If the chain of a small lift breaks, this catch must stop the trolley on a rack that hangs on buffers and can give 16 mm. It turns on a 16 mm cross pin, the datum for all positions.

- Chain: runs vertically; its near face is 21.1 mm ahead when taut and moves away when slack. It alone holds the catch out.
- Rack: face 18.7 mm behind, 4.8 mm thick, with slots 14 mm wide and 18 mm high every 25 mm.
- A light spring pushes the catch rearward, 32 mm below the pin, from a seat 8.7 mm ahead.
- A trolley crossbar can serve as end stop: top 17 mm below, from 8.7 to 15 mm ahead.
- Blow when catching: 4 kN.
- It may wait years before it acts, and must not touch the rack in normal running.
- 300 a year.

One flat lever does the sensing and the catching. Its upper end is a shoe that rides on the taut chain. Its lower end is a tooth, held 3.7 mm clear of the rack. When the chain slackens, the spring turns the lever 10° until its heel lands on the crossbar, and the tooth then reaches right through the rack.

The blow acts beside the narrow neck above the tooth, 9 × 9.5 mm, and bends it to about 350 MPa. S235 would yield there, so I cut the lever from 450 HB wear plate.

The 9.5 mm thickness leaves over 2 mm each side in the slots. The bore is drilled to 16.27 mm, to turn freely on the pin.

CAD program (OpenSCAD, mm):

```openscad
/*
Pawl, drawn lying flat: the pin's axis is z through the origin, x runs to the rear and y up.

BAR_X and CHAIN_X are the places of the pin and of the chain loop's middle along the machine.
*/

$fn = 96;

T10 = 9.53;
BAR_X = 116.53;
CHAIN_PITCH = 12.7;
TEETH = 15;
CHAIN_X = 59;
CHAIN_R = CHAIN_PITCH / 2 / sin(180 / TEETH);
CHAIN_H = 11.8;
PAWL_BORE = 16.27;  // a 41/64 inch drill
PAWL_BACK = 2;
eps = 0.01;

// A polygon with its outer and inner corners rounded to r.
module outline(points, r) {
    offset(r = -r) offset(delta = r)
        offset(r = r) offset(delta = -r)
            polygon(points);
}

module pawl() {
    shoe = CHAIN_X + CHAIN_R + CHAIN_H / 2 - BAR_X;
    difference() {
        linear_extrude(T10)
            outline([
                [PAWL_BACK, -50], [15, -52], [15, -47], [11, -30],
                [16, -6], [16, 6], [12, 14], [-10, 50],
                [shoe, 50], [shoe, 32], [-15, 14], [-15, -14.7],
                [PAWL_BACK, -14.7]
            ], 1);
        translate([0, 0, -eps])
            cylinder(d = PAWL_BORE, h = T10 + 2 * eps);
    }
}

pawl();
```
